Carry a cruise motor ahead of a drone's right wing. Coordinates: y aft of the leading edge, z above the wing's flat underside, x from the motor axis, in mm.

- Wing section here, corners (y, z, radius): (20.9, 0, 60), (-12, 6.5, 10.6), (16.6, 30.3, 45), (55.6, 41.2, 150), (130, 42, 370), (315.6, 0, 0). Its chord shrinks outward by 0.113 per mm.
- Two vertical M4 × 55 bolts pass through the wing at y = 45 and 80.
- Motor plate: 63 diameter, 4 thick, four tapped M3 holes on a 55 circle. Its front centre is at y = -90.3, z = 8.4; the axis points 2 degrees down toward the front.
- Speed controller, 30 × 56 × 14, in the airstream below, on two 2.2 screws 66 apart. A sensor lead runs to it from behind the plate.
- Thrust 65 N, torque 2 N m, 0.7 kg of motor and propeller, 2 g.
- 30 a year, outdoors.

The shape has to blend a round motor plate into a tapering wing nose, which suits sintered nylon at 30 a year: no tool, and the open front lets the powder out.

The body forks over the leading edge and follows the section with 0.1 mm clearance, so the wing itself resists nodding and the bolts mainly clamp. Forward of the bolts it is hollow, with a 1.7 mm wall that also continues against the wing. At 2 g the motor's 14 N, about 120 mm ahead of the wing, makes 1.7 N m, which stresses that shell below 1 MPa.

A 4 mm flange backs the motor plate. Its screws stand outside the 46 mm body, so a key reaches them from behind. Below, a narrow pad holds the controller in the air, and a 7 mm hole lets the sensor lead out.

CAD program (build123d, mm):

```python
"""Right nacelle."""

import math
from functools import cache
from build123d import *

GLUE = 0.1  # here the clearance to the wing, which is bolted and not glued
PILOT = {2.2: 1.8, 2.9: 2.3, 3.5: 2.8}  # for thread-forming screws
CLEAR = {2: 2.2, 2.2: 2.5, 2.9: 3.2, 3: 3.4, 3.5: 3.9, 4: 4.5, 5: 5.4, 6: 6.4}
WING_Z, INCIDENCE = 181.5, 2
SECTION = [(366, 0, 0), (26, 0, 60), (-12, 7.5, 10.6), (21, 35, 45), (66, 47.5, 150), (152, 48.5, 370)]  # corners y, z and their radii
CHORD, TIP_CHORD, ROOT_X, TIP_X = 360, 270, 495, 1290
MAIN_SPAR = (80, 19)
CRUISE_X, CRUISE_Y, CRUISE_Z = 940, -90, 193
CRUISE_D = 63
FIREWALL_T = 4
FIREWALL_PCD = 55
FLANGE_T = 4
NACELLE_ROWS = [(-85, 23, -14.4, 31.6, 22.5), (-40, 21, -12, 35, 18), (5, 17, -9, 42, 12), (45, 13, -6, 46, 6), (96, 9, -4.5, 45.5, 4)]
NACELLE_WALL, NACELLE_ROOM_END = 1.7, 32
NACELLE_BOLTS = (45, MAIN_SPAR[0])
NACELLE_SEATS = (-3.5, 44.5)
CRUISE_ESC, CRUISE_ESC_AT, CRUISE_ESC_LUGS = (30, 56, 14), (-26, -16), [(0, -33), (0, 33)]
ENCODER_EXIT = (10, -70)
TAIL, NOSE = SECTION[0][0], SECTION[2][0]
SWEEP = math.atan((CHORD - TIP_CHORD) / (TIP_X - ROOT_X))
HERE = Location()
WING = Pos(0, 0, WING_Z) * Rot(-INCIDENCE, 0, 0)
CRUISE_IN_WING = WING.inverse() * Pos(0, CRUISE_Y, CRUISE_Z) * Rot(90, 0, 0)
ADD = Mode.ADD
CUT = Mode.SUBTRACT
FAR = 500


def outline(points):
    """A face through corners (u, v), or (u, v, radius) where they are rounded."""
    spots, corners, edges = [Vector(p[0], p[1]) for p in points], [], []
    for k, p in enumerate(points):
        at, r = spots[k], p[2] if len(p) > 2 else 0
        u, v = (spots[k - 1] - at).normalized(), (spots[(k + 1) % len(spots)] - at).normalized()
        half = math.radians(u.get_angle(v)) / 2
        corners.append((at + u * (r / math.tan(half)), at + (u + v).normalized() * (r / math.sin(half) - r), at + v * (r / math.tan(half))) if r else (at,))
    for corner, following in zip(corners, corners[1:] + corners[:1]):
        if len(corner) == 3:
            edges.append(Edge.make_three_point_arc(*corner))
        if (following[0] - corner[-1]).length > 1e-5:
            edges.append(Edge.make_line(corner[-1], following[0]))
    return Face(Wire(edges))


def inset(points, by):
    """The corners of a convex outline, moved in."""
    spots, moved = [Vector(p[0], p[1]) for p in points], []
    for k, at in enumerate(spots):
        u, v = (spots[k - 1] - at).normalized(), (spots[(k + 1) % len(spots)] - at).normalized()
        to = at + (u + v).normalized() * (by / math.sin(math.radians(u.get_angle(v)) / 2))
        moved.append((to.X, to.Y, max(points[k][2] - by, 0) if points[k][2] else 0))
    return moved


def rect(us, vs, r=0):
    return [(us[0], vs[0], r), (us[1], vs[0], r), (us[1], vs[1], r), (us[0], vs[1], r)]


def about(size, middle=0):
    return middle - size / 2, middle + size / 2


def polar(r, angle):
    return r * math.cos(math.radians(angle)), r * math.sin(math.radians(angle))


def circle_of(d, count=4, start=45):
    return [polar(d / 2, start + k * 360 / count) for k in range(count)]


def shifted(spots, by):
    return [(u + by[0], v + by[1]) for u, v in spots]


def across(axis, at):
    """The sketch plane across an axis: x has (y, z), y has (x, z), z has (x, y)."""
    return {"x": Plane.YZ.offset(at), "y": Plane.XZ.offset(-at), "z": Plane.XY.offset(at)}[axis].location


def pad(axis, faces, span, mode, at):
    way = {"x": (1, 0, 0), "y": (0, 1, 0), "z": (0, 0, 1)}[axis]
    extrude([at * across(axis, min(span)) * f for f in faces], abs(span[1] - span[0]), dir=toward(at, way), mode=mode)


def prism(axis, points, span, mode=ADD, at=HERE):
    pad(axis, [outline(points)], span, mode, at)


def rounds(axis, d, span, spots=((0, 0),), mode=ADD, at=HERE):
    pad(axis, [Pos(*spot) * Face(Wire.make_circle(d / 2)) for spot in spots], span, mode, at)


def holes(axis, d, span, spots=((0, 0),), at=HERE):
    rounds(axis, d, span, spots, CUT, at)


def block(xs, ys, zs, mode=ADD, r=0, at=HERE):
    prism("z", rect(xs, ys, r), zs, mode, at)


def lofted(axis, rows, mode=ADD, ruled=True):
    loft([across(axis, at) * outline(points) for at, points in rows], ruled=ruled, mode=mode)


def hull_rows(rows):
    return [(y, rect((-half, half), (z0, z1), r)) for y, half, z0, z1, r in rows]


def point(at, p=(0, 0, 0)):
    return (at * Pos(*p)).position


def toward(at, way):
    return (point(at, way) - at.position).normalized()


def wing_section(x=ROOT_X, by=0):
    """The wing's corners at a station, moved in by so much. It tapers toward the leading edge."""
    k = 1 - (x - ROOT_X) * math.tan(SWEEP) / (TAIL - NOSE)
    return inset([(NOSE + (y - NOSE) * k, z * k, r) for y, z, r in SECTION], by)


@cache
def make_right_nacelle():
    """Forks over the leading edge. x = 0 on the motor's axis."""
    bolts, (y, z) = [(0, y) for y in NACELLE_BOLTS], CRUISE_ESC_AT
    wall = NACELLE_WALL
    rows = hull_rows([(at, half - wall, z0 + wall, z1 - wall, r - wall) for at, half, z0, z1, r in NACELLE_ROWS])
    wing = lambda by: [(x, wing_section(CRUISE_X + x, -by)) for x in (-30, 30)]
    with BuildPart() as room:  # leaves an even wall, also against the wing
        lofted("y", rows, ruled=False)
        prism("y", rows[0][1], (CRUISE_Y, rows[0][0]))
        block(about(FAR), (NACELLE_ROOM_END, FAR), (-20, 60), CUT)
        lofted("x", wing(GLUE + wall), CUT)
    with BuildPart() as nacelle:
        lofted("y", hull_rows(NACELLE_ROWS), ruled=False)
        rounds("z", CRUISE_D, (-FIREWALL_T - FLANGE_T, -FIREWALL_T), at=CRUISE_IN_WING)
        block(about(10), about(CRUISE_ESC[1] + 18, y), (z, 0), r=4)
        add(room.part, mode=CUT)
        lofted("x", wing(GLUE), CUT)
        holes("z", CLEAR[3], (-FIREWALL_T - FLANGE_T, 0), circle_of(FIREWALL_PCD), CRUISE_IN_WING)
        holes("z", CLEAR[4], (-20, 60), bolts)
        holes("z", 9.5, (-20, NACELLE_SEATS[0]), bolts)
        holes("z", 12, (NACELLE_SEATS[1], 60), bolts)
        holes("z", PILOT[2.2], (z, z + 6), shifted(CRUISE_ESC_LUGS, (0, y)))
        holes("z", 7, (-20, 0), [ENCODER_EXIT])
    return nacelle.part


result = make_right_nacelle()
```
